We need 24 a year of a plain 30° piece of a fan duct's ring, to go between the pieces that carry the frame. Heights run from the exit edge, radii from the duct axis.

The air surface must continue its neighbours': bore radius 160, total height 108, an inlet curve of radius 40 over 25°, a lip of radius 9.5 with its crest at radius 172.4, and an outside that reaches radius 185.9 and draws in to 3.5 mm thickness at the exit.

Each end, at ±15°, meets a neighbour that has half of a bow-tie key slot at radius 172.4, open at the top and 40 deep (key 8 long, 4.6 wide, waist 2.8), and a hole for a 3 × 12 mm dowel at radius 165, height 11. The joint is glued.

Blade tips pass at radius 158. Arms, struts and legs are fixed to other pieces, so little load comes through here in a level landing; the lip's lift is about 2 N. The craft flies only indoors, and every gram counts.

With little load to carry, this piece has to hold its shape and weigh little. I print it in PLA, which is stiff and good enough indoors. It stands on its exit edge, so the bore prints as an upright wall and stays true beside the blade tips.

The section is hollow. Skins, end walls and one rib in the middle are 0.9 mm, two beads of the printer. The hollow starts 6 mm above the exit edge and closes under a 45° roof that needs no support.

Material stays where the joints need it: a post round each half key slot and a block round each dowel hole. The slots have 0.2 mm of glue gap on each side. The dowel holes are 3.2 mm wide and 6.3 mm deep in each end, so the dowel lines up the bore at the foot while the key ties the seam above.

The part in CadQuery (millimetres):

```python
"""Duct segment."""

import math
import cadquery as cq

PLAY = 0.3  # past each end of a dowel
GLUE_GAP = 0.2
BORE_R = 160
DUCT_H = 108
EXIT_T = 3.5
INLET_R, INLET_ANGLE = 40, 25
LIP_R, LIP_ANGLE = 9.5, 125
FLANK_R, FLANK_ANGLE = 260, 10
THROAT_H = DUCT_H - LIP_R - (INLET_R - LIP_R) * math.sin(math.radians(INLET_ANGLE))
CREST_R = BORE_R + INLET_R - (INLET_R - LIP_R) * math.cos(math.radians(INLET_ANGLE))
SHOULDER_ANGLE = 180 - INLET_ANGLE - LIP_ANGLE
SEGMENT_ANGLE = 30
SKIN = 1.2  # the hollow's peak lies twice this under the lip's crest
LIGHT_SKIN = 0.9  # two beads: skins, end walls and the rib
LIGHT_SKIN_ANGLE = math.degrees(LIGHT_SKIN / BORE_R)
KEY_L = 8
KEY_W = 4.6
KEY_WAIST = 2.8
KEY_DEPTH = 40
DOWEL_L, DOWEL_R, DOWEL_Z, DOWEL_WALL = 12, 165, 11, 2.4  # lines the bore up at the foot of each seam
PIN_D = 3
SIDES = (-1, 1)


def duct_section():
    """Straight bore, round inlet lip, and an outer wall that draws in toward the exit."""
    inlet, shoulder, flank = (math.radians(a) for a in (INLET_ANGLE, SHOULDER_ANGLE, FLANK_ANGLE))
    lip_z = DUCT_H - LIP_R
    shoulder_x = CREST_R + INLET_R - (INLET_R - LIP_R) * math.cos(shoulder)
    shoulder_z = lip_z - (INLET_R - LIP_R) * math.sin(shoulder)
    return (
        cq.Workplane("XY")
        .moveTo(BORE_R, 0)
        .lineTo(BORE_R, THROAT_H)
        .tangentArcPoint((CREST_R - LIP_R * math.cos(inlet), lip_z + LIP_R * math.sin(inlet)), relative=False)
        .tangentArcPoint((CREST_R + LIP_R * math.cos(shoulder), lip_z + LIP_R * math.sin(shoulder)), relative=False)
        .tangentArcPoint((shoulder_x, shoulder_z), relative=False)
        .tangentArcPoint(
            (shoulder_x - FLANK_R * (1 - math.cos(flank)), shoulder_z - FLANK_R * math.sin(flank)), relative=False
        )
        .tangentArcPoint((BORE_R + EXIT_T, 0), relative=False)
        .close()
    )


def revolved(sketch, start, end):
    """A radial section swept round the duct's axis from one angle to another."""
    return (
        cq.Workplane("XZ")
        .placeSketch(sketch)
        .revolve(end - start, (0, 0, 0), (0, 1, 0))
        .rotate((0, 0, 0), (0, 0, 1), start)
    )


def cavity(start, end, skin, floor=6, peak=DUCT_H - 2 * SKIN):
    """The room between the skins from one angle to another, under a 45 degree roof."""
    inner, outer = CREST_R - 20, CREST_R + 20
    section = (
        cq.Sketch()
        .face(duct_section().offset2D(-skin, "intersection").val())
        .polygon(
            [(inner, floor), (outer, floor), (outer, peak - 20), (CREST_R, peak), (inner, peak - 20), (inner, floor)],
            mode="i",
        )
    )
    return revolved(section, start, end)


def key_section(gap=0):
    end, waist, half = KEY_W / 2 + gap, KEY_WAIST / 2 + gap, KEY_L / 2 + gap
    flank = [(end, -half), (end, 1 - half), (waist, 0), (end, half - 1), (end, half)]
    return flank + [(-x, -y) for x, y in flank]


def end_cavity(side, start):
    """The room from an angle to the end wall of a segment, less a post round the key slot and a block round the dowel."""
    reach, foot = KEY_L / 2 + 1.6, DUCT_H - KEY_DEPTH - 2
    room = cavity(*sorted((side * start, side * (SEGMENT_ANGLE / 2 - LIGHT_SKIN_ANGLE))), LIGHT_SKIN)
    post = (
        cq.Workplane("YZ", origin=(CREST_R, 0, 0))
        .polyline([(0, foot - reach), (reach, foot), (reach, DUCT_H), (-reach, DUCT_H), (-reach, foot)])
        .close()
        .extrude(KEY_W / 2 + 1.6, both=True)
    )
    block = cq.Workplane("XY", origin=(DOWEL_R, 0, PIN_D / 2 + DOWEL_WALL)).box(
        2 * LIP_R, DOWEL_L + 2 * DOWEL_WALL, 2 * DOWEL_Z
    )
    for tool in (post, block):
        room = room.cut(tool.rotate((0, 0, 0), (0, 0, 1), side * SEGMENT_ANGLE / 2))
    return room


def duct_blank():
    """One twelfth of the ring, with half a key slot and a dowel hole in each end."""
    blank = revolved(cq.Sketch().face(duct_section().val()), -SEGMENT_ANGLE / 2, SEGMENT_ANGLE / 2)
    slot = (
        cq.Workplane("XY", origin=(CREST_R, 0, DUCT_H - KEY_DEPTH))
        .polyline(key_section(GLUE_GAP))
        .close()
        .extrude(KEY_DEPTH + 1)
    )
    dowel = (
        cq.Workplane("XZ", origin=(DOWEL_R, 0, DOWEL_Z))
        .circle((PIN_D + GLUE_GAP) / 2)
        .extrude(DOWEL_L / 2 + PLAY, both=True)
    )
    for side in SIDES:
        for tool in (slot, dowel):
            blank = blank.cut(tool.rotate((0, 0, 0), (0, 0, 1), side * SEGMENT_ANGLE / 2))
    return blank


segment = duct_blank()
for side in SIDES:  # a rib stays in the middle
    segment = segment.cut(end_cavity(side, LIGHT_SKIN_ANGLE / 2))

result = segment
```
